A servo arm should stand square to its pushrod at neutral, but the spline lets it turn only in steps of 15.7 degrees. I want a horn that gives the owner much finer steps without touching the transmitter, and three lever lengths between 7 and 13.5 mm.

The shaft has 23 teeth, 5.9 mm over the tips, 5.4 at the root, 2.9 mm long, measured up from the spline's foot; the servo's case is 1 mm below that point. An M3 x 6 screw with a 5.5 x 2 mm head holds the horn. Pushrods hook into 1.5 mm holes. The servo stalls at 0.81 N m, in either direction, which is about 60 N at the longest lever. Owners cut off arms they do not use. Output is 50,000 a year, outdoors, in vibration.

Six arms solve the angle. Sixty degrees is 3.83 spline teeth, so each arm meets the spline a sixth of a step differently, and the owner can choose the neutral in steps of 2.6 degrees.

Each arm has holes at 7.3, 10.2 and 13.1 mm. It tapers to a 2.4 mm tip radius, because the bending load grows toward the hub. With 62 N at the outer hole, the section through the inner hole, 6.9 mm wide and 2.2 mm thick, bends at about 21 MPa. Glass-filled nylon carries that, and moulding forms all six arms and the spline in one shot.

The arms part about 7.6 mm from the centre, with 0.6 mm radii between them, so unwanted ones can be cut off and leave the hub whole. The spline is 0.03 mm tight, which keeps vibration from wearing it.

The model, in CadQuery:

```python
"""Star horn, drawn upside down: its outer face is at z = 0, and the spline's mouth, at z = 5.7, goes down to the foot of the shaft's spline.
SPLINE_Z and SHAFT_Z are the heights of that spline's foot and end above the servo's underside."""

import math
import cadquery as cq

LEAD_IN = 0.3
BLEND_R = 0.2
SPLINE_TEETH = 23
SPLINE_D = 5.9
SPLINE_ROOT_D = 5.4
FLUTE_R = 0.28
SPLINE_Z = 38.7
SHAFT_Z = 41.6
PLATE_T, HORN_HUB_D, HORN_H, HORN_FILLET, HORN_DRAFT = 2.2, 8.4, 5.7, 0.6, 1
SPLINE_GRIP, SPLINE_TIP_PLAY = 0.03, 0.03  # a horn's teeth are tight in the flutes, so that it stays on without its screw
HORN_SCREW_HOLE_D = 3.2
HEAD_RECESS_D, HEAD_RECESS_H = 5.9, 1.2
LINK_HOLE_D, ARM_TIP_R, MARK_H = 1.5, 2.4, 0.1
STAR_ARMS = (6, 3, 7.3, 2.9, 9.4, 0.6)
STAR_MARKS = [(11.6, 1.8, 1.3), (11.6, -1.8, 1.3), (5.2, 3, 1.9)]


def level(z):
    return cq.Workplane("XY", origin=(0, 0, z))


def polar(radius, angle):
    return radius * math.cos(math.radians(angle)), radius * math.sin(math.radians(angle))


def horn(plate, holes, marks):
    """A plate with the splined hub on top; holes are (x, y), the seats of the ejector pins (x, y, diameter)."""
    socket_r = (SPLINE_D + SPLINE_TIP_PLAY) / 2
    arm = (
        plate.faces("|Z").edges().fillet(BLEND_R)
        .copyWorkplane(level(PLATE_T))
        .circle(HORN_HUB_D / 2)
        .extrude(HORN_H - PLATE_T, taper=HORN_DRAFT)
    )
    arm = arm.edges(cq.selectors.NearestToPointSelector((0, 0, PLATE_T))).fillet(HORN_FILLET)
    arm = arm.faces(">Z").edges().fillet(BLEND_R)

    teeth = (
        level(HORN_H)
        .polarArray(SPLINE_ROOT_D / 2 + FLUTE_R, 0, 360, SPLINE_TEETH)
        .circle(FLUTE_R + SPLINE_GRIP / 2)
        .extrude(SPLINE_Z - SHAFT_Z)
    )
    socket = level(HORN_H).circle(socket_r).extrude(SPLINE_Z - SHAFT_Z).cut(teeth)
    lead_in = cq.Solid.makeCone(socket_r - LEAD_IN, socket_r + 0.05, LEAD_IN, pnt=cq.Vector(0, 0, HORN_H - LEAD_IN))
    arm = arm.cut(socket).cut(cq.Workplane(obj=lead_in))

    arm = arm.copyWorkplane(level(HORN_H)).pushPoints([(0, 0)]).hole(HORN_SCREW_HOLE_D)
    arm = arm.cut(level(0).circle(HEAD_RECESS_D / 2).extrude(HEAD_RECESS_H))
    arm = arm.copyWorkplane(level(HORN_H)).pushPoints(holes).hole(LINK_HOLE_D)
    for x, y, diameter in marks:
        arm = arm.cut(level(PLATE_T).moveTo(x, y).circle(diameter / 2).extrude(-MARK_H))
    return arm


def repeated(spots, count):
    """The spots (x, y, ...) of one arm, on all of count arms."""
    return [
        (*polar(math.hypot(x, y), math.degrees(math.atan2(y, x)) + 360 * k / count), *rest)
        for k in range(count)
        for x, y, *rest in spots
    ]


count, holes, first_hole, hole_pitch, root_w, web_r = STAR_ARMS
marks = STAR_MARKS

row = [(first_hole + k * hole_pitch, 0) for k in range(holes)]
reach = row[-1][0]
lean = math.degrees(math.asin((root_w / 2 - ARM_TIP_R) / reach))
root, tip = polar(root_w / 2, 90 - lean), polar(ARM_TIP_R, 90 - lean)
one_arm = (
    cq.Workplane("XY")
    .moveTo(*root)
    .lineTo(root[0], -root[1])
    .lineTo(reach + tip[0], -tip[1])
    .threePointArc((reach + ARM_TIP_R, 0), (reach + tip[0], tip[1]))
    .close()
    .extrude(PLATE_T)
)
plate = cq.Workplane("XY").circle(HORN_HUB_D / 2).extrude(PLATE_T)
for k in range(count):
    plate = plate.union(one_arm.rotate((0, 0, 0), (0, 0, 1), 360 * k / count))
plate = (
    plate.edges("|Z")
    .filter(lambda e: math.hypot(e.Center().x, e.Center().y) < reach)
    .fillet(web_r)
)

result = horn(plate, repeated(row, count), repeated(marks, count))
```
